- Takes a servo motor's torque to a wheel deep inside a robot's gearbox.
- Datum: the motor's flange face, along its shaft.
- Shaft: 22 mm, from a shoulder at 8 mm to its end at 50 mm, with an M6 thread in the end. A 6 mm key stands 2.5 mm proud from 20 to 46 mm.
- Wheel: module 2, 75 teeth, 20°, with its face from 79 to 95 mm. The centre distance is 96 mm.
- Two more wheels turn about that wheel's axis: tip radius 67 mm at 23 to 39 mm, and 72 mm at 51 to 67 mm.
- The room round the shaft is 54 mm across and 109 mm deep.
- 12 N m lasting, 23 N m peak, 3,660 rpm, both ways, in grease.
- 3,000 a year.

The centre distance leaves 96 − 75 = 21 teeth. They have to sit well past the shaft's end, so the pinion is a long sleeve of 88 mm with its teeth on the last 18 mm. These overlap the wheel by 1 mm at each side.

The sleeve is 36 mm across. It passes the nearer wheel with 96 − 18 − 72 = 6 mm to spare, where the 46 mm tip diameter would leave 1 mm. It is also below the 37 mm root circle, so the hob runs out freely.

At peak the tooth force is 23 / 0.021 = 1.1 kN. Acting 37 mm beyond the shaft's end, it bends the sleeve by about 11 MPa.

The blank is turned from 42CrMo4, its keyway broached right through, and its teeth hobbed and induction hardened. The bore is ground. A long M6 screw and a washer draw it against the shoulder.

The part in CadQuery (millimetres):

```python
"""J4 pinion. Z = 0 is its end on the shaft's shoulder, 8 mm out from the motor's flange face; Z runs along the shaft, toward the teeth."""

from math import acos, cos, degrees, pi, radians, sin, tan
import cadquery as cq

LEAD_IN = 0.5
KEY, KEY_HEIGHT, KEY_ROOM = 6, 2.5, 0.3  # DIN 6885: the key's width; how far it stands out of its shaft; the room over it in the hub
WRIST_BACKLASH = 0.11  # taken off each tooth
MODULE, COUNT, START, WIDTH = 2, 21, 70, 18
HUB, OUTSIDE, BORE = 36, 46, 22  # diameters
LENGTH = START + WIDTH


def polar(r, angle):
    return r * cos(radians(angle)), r * sin(radians(angle))


def half_gap(r):
    """Half the angle between two 20 degree involute teeth, at a radius."""
    pitch = MODULE * COUNT / 2
    roll = acos(min(1, pitch * cos(radians(20)) / r))
    return degrees(pi / 2 / COUNT + WRIST_BACKLASH / 2 / pitch + tan(roll) - roll - tan(radians(20)) + radians(20))


def tooth_gaps():
    """The gaps between outer teeth, with a tooth on +X."""
    pitch = MODULE * COUNT / 2
    inner, outer = pitch - 1.25 * MODULE, pitch + 1.2 * MODULE
    start = pitch * cos(radians(20))
    middle = (start + outer) / 2
    gap = (
        cq.Workplane("XY", origin=(0, 0, START))
        .moveTo(*polar(inner, -half_gap(start)))
        .lineTo(*polar(start, -half_gap(start)))
        .threePointArc(polar(middle, -half_gap(middle)), polar(outer, -half_gap(outer)))
        .lineTo(*polar(outer, half_gap(outer)))
        .threePointArc(polar(middle, half_gap(middle)), polar(start, half_gap(start)))
        .lineTo(*polar(inner, half_gap(start)))
        .close()
        .extrude(WIDTH)
        .val()
    )
    return cq.Workplane("XY").polarArray(0, 180 / COUNT, 360, COUNT).eachpoint(lambda loc: gap.moved(loc))


# half section (radius, height), with a lead-in on each free edge
blank = (
    cq.Workplane("XZ")
    .polyline([
        (HUB / 2 - LEAD_IN, 0),
        (HUB / 2, LEAD_IN),
        (HUB / 2, START),
        (OUTSIDE / 2 - LEAD_IN, START),
        (OUTSIDE / 2, START + LEAD_IN),
        (OUTSIDE / 2, LENGTH - LEAD_IN),
        (OUTSIDE / 2 - LEAD_IN, LENGTH),
        (BORE / 2 + LEAD_IN, LENGTH),
        (BORE / 2, LENGTH - LEAD_IN),
        (BORE / 2, LEAD_IN),
        (BORE / 2 + LEAD_IN, 0),
    ])
    .close()
    .revolve(360, (0, 0, 0), (0, 1, 0))
)

keyway = cq.Workplane("XY").box(BORE / 2 + KEY_HEIGHT + KEY_ROOM, KEY, LENGTH, centered=(False, True, False))

result = blank.cut(tooth_gaps()).cut(keyway)
```
